Two side walls a year, for the tapering body of an indoor show robot. One serves the left and, turned round, the right.

Heights are from the floor, other sizes from the body's vertical axis. At height 434 the wall stands 177 mm out and meets the corner faces of front and back 242.5 mm either way. At 983 it stands 101 mm out and meets them 132 mm either way.

On the inside hangs an 80 mm square unit, a fan on one side and a loudspeaker on the other. Its centre is at height 690 in the middle of the wall, its mouth is 76 mm across, and it has four M4 screws on a 71.5 mm square. They are driven from inside the body. Outside, a hollow pod is welded over this area, so nobody can hold a nut there afterwards. The loads are the unit's 180 g and the pod's own weight.

All four corners lie in one plane, so this wall needs no bend. It is a trapezium of 1.2 mm DC01, 485 mm wide below and 264 above, cut by laser. The wall is symmetrical about its middle, so one drawing serves both sides.

The pod shuts off the outside for good. The four screws therefore go into M4 clinch nuts, pressed in before the pod is welded on, through 5.4 mm holes on the 71.5 mm square. The opening for air or sound is 74 mm. It uses nearly all of the unit's 76 mm mouth and leaves 10.9 mm of sheet between its edge and each nut's hole.

The outline stands back 0.07 mm for the weld seams, and the outer cut edges are broken 0.3 mm by hand before welding and painting.

CAD program (build123d, mm):

```python
"""Body side."""

import math
from build123d import *

SKIN, SKIN_BEND = 1.2, 1.5  # body sheet and its inner radius
SEAM = 0.07  # how far an edge stands back from a weld seam
HEAVY = 4
EDGE_BREAK = 0.3
CLINCH = {3: (4.2, 6.3, 1.5), 4: (5.4, 7.9, 2), 6: (8.7, 11, 4)}  # hole, body, height
SIDES = (1, -1)  # left, right
CORNER_SLOPE = 0.5
BODY_RINGS = [(177, 269, 53, 434), (101, 139, 14, 983)]
VENT_Z = 690
VENT_D = 74
VENT_SQUARE = 71.5


def spot(point, way, across=None):
    """A place whose z points along way."""
    return Plane(origin=point, z_dir=way, x_dir=across).location


def grid(wide, high, y=0):
    return [Pos(a * wide / 2, y + b * high / 2) for a in SIDES for b in SIDES]


def between(a, b, z):
    """The point at height z on the line from a to b; the height is the last coordinate."""
    return tuple(p + (q - p) * (z - a[-1]) / (b[-1] - a[-1]) for p, q in zip(a, b))


def ring(wide, deep, corner, z):
    """The eight corners of a plan, anticlockwise from the right end of the front."""
    half = [(corner - wide, -deep), (wide - corner, -deep), (wide, corner * CORNER_SLOPE - deep), (wide, deep - corner * CORNER_SLOPE)]
    return [(s * x, s * y, z) for s in SIDES for x, y in half]


def facet(low, high, k):
    return [low[k % 8], low[(k + 1) % 8], high[(k + 1) % 8], high[k % 8]]


def on_body(k, across, z):
    """A place on the outside of the body's front (0), left (2) or back (4), with y up the slope."""
    wide, deep = between(*BODY_RINGS, z)[:2]
    a, b, c, _ = map(Vector, facet(*BODY, k))
    point = {0: (across, -deep, z), 2: (wide, across, z), 4: (across, deep, z)}[k]
    return spot(point, (b - a).cross(c - b), b - a) * Pos(0, 0, SKIN)


ABOUT = Rot(0, 0, 180)
BOTH = [Location(), ABOUT]
BODY = [ring(*r) for r in BODY_RINGS]
VENTS = [turn * on_body(2, 0, VENT_Z) for turn in BOTH]
VENT_NUTS = [vent * p for vent in VENTS for p in grid(VENT_SQUARE, VENT_SQUARE)]


def sides_of(points):
    return list(zip(points, [*points[1:], points[0]]))


def brush(edges, size):
    """Breaks these cut edges of the sheet that is being built."""
    if size:
        chamfer([edge for edge in edges if edge.length > 2 * SKIN], size)


def folded(facets, out, t=SKIN, radius=SKIN_BEND, gap=SEAM, relief=0, edge=0):
    """A folded sheet. facets: the corners of each flat on one face of the sheet, whose metal lies toward out on the first.
    A flat hangs by a bend on the edge that it shares with an earlier one; all other edges stand back by gap.
    relief: how far the notches beside a bend reach into the flat that it hangs on. edge: the break on the outer face's cut edges."""
    flats = [[Vector(p) for p in points] for points in facets]
    normal = lambda flat: sum((a.cross(b) for a, b in sides_of(flat)), Vector()).normalized()
    if normal(flats[0]).dot(Vector(out)) < 0:
        flats[0].reverse()
    bends = []
    for child, flat in enumerate(flats[1:], 1):
        parent, a, b = next((k, a, b) for k in range(child) for a, b in sides_of(flats[k]) if a in flat and b in flat)
        if (a, b) in sides_of(flat):
            flat.reverse()
        angle = normal(flats[parent]).get_signed_angle(normal(flat), b - a)
        bends.append((parent, child, a, b, angle, (radius if angle > 0 else radius + t) * math.tan(math.radians(abs(angle) / 2))))

    def corner(flat, k):
        sides = [sides_of(flat)[k - 1], sides_of(flat)[k]]
        m, n = (normal(flat).cross(b - a).normalized() for a, b in sides)
        d, e = (next((bend[5] for bend in bends if bend[2] in side and bend[3] in side), gap) for side in sides)
        return flat[k] + (m * (d - m.dot(n) * e) + n * (e - m.dot(n) * d)) / (1 - m.dot(n) ** 2)

    with BuildPart() as sheet:
        for flat in flats:
            outline, up = [corner(flat, k) for k in range(len(flat))], normal(flat)
            cuts = [cut for cut, side in zip(sides_of(outline), sides_of(flat)) if not any(bend[2] in side and bend[3] in side for bend in bends)]
            with BuildPart():
                plate = extrude(Face(Wire.make_polygon(outline)), t, dir=up)
                brush([plate.edges().sort_by_distance((a + b) / 2 + up * t)[0] for a, b in cuts], edge)
        for parent, child, a, b, angle, back in bends:
            along, up = (b - a).normalized(), normal(flats[parent])
            start, end = ([(corner(flats[k], flats[k].index(p)) - a).dot(along) for k in (parent, child)] for p in (a, b))
            p, q = (a + along * s + up.cross(along) * back for s in (max(start), min(end)))
            axis = Axis(p - up * radius, along) if angle > 0 else Axis(p + up * (radius + t), -along)
            revolve(Face(Wire.make_polygon([p, q, q + up * t, p + up * t])), axis, abs(angle))
            for near, k in ((p, a), (q, b)) if relief else ():
                far, inward = corner(flats[parent], flats[parent].index(k)), up.cross(along) * relief
                extrude(Face(Wire.make_polygon([near, far, far + inward, near + inward])), t, dir=up, mode=Mode.SUBTRACT)
    return sheet.part


def holes(places, d, depth=2 * HEAVY + 2):
    """Round holes through the sheet at these places, in the piece that is being built."""
    with Locations(*places):
        Cylinder(d / 2, depth, mode=Mode.SUBTRACT)


edge = EDGE_BREAK

with BuildPart() as panel:
    add(folded([facet(*BODY, 2)], (1, 0, 0), edge=edge))
    holes(VENTS[:1], VENT_D)
    holes(VENT_NUTS[:4], CLINCH[4][0])

result = panel.part
```
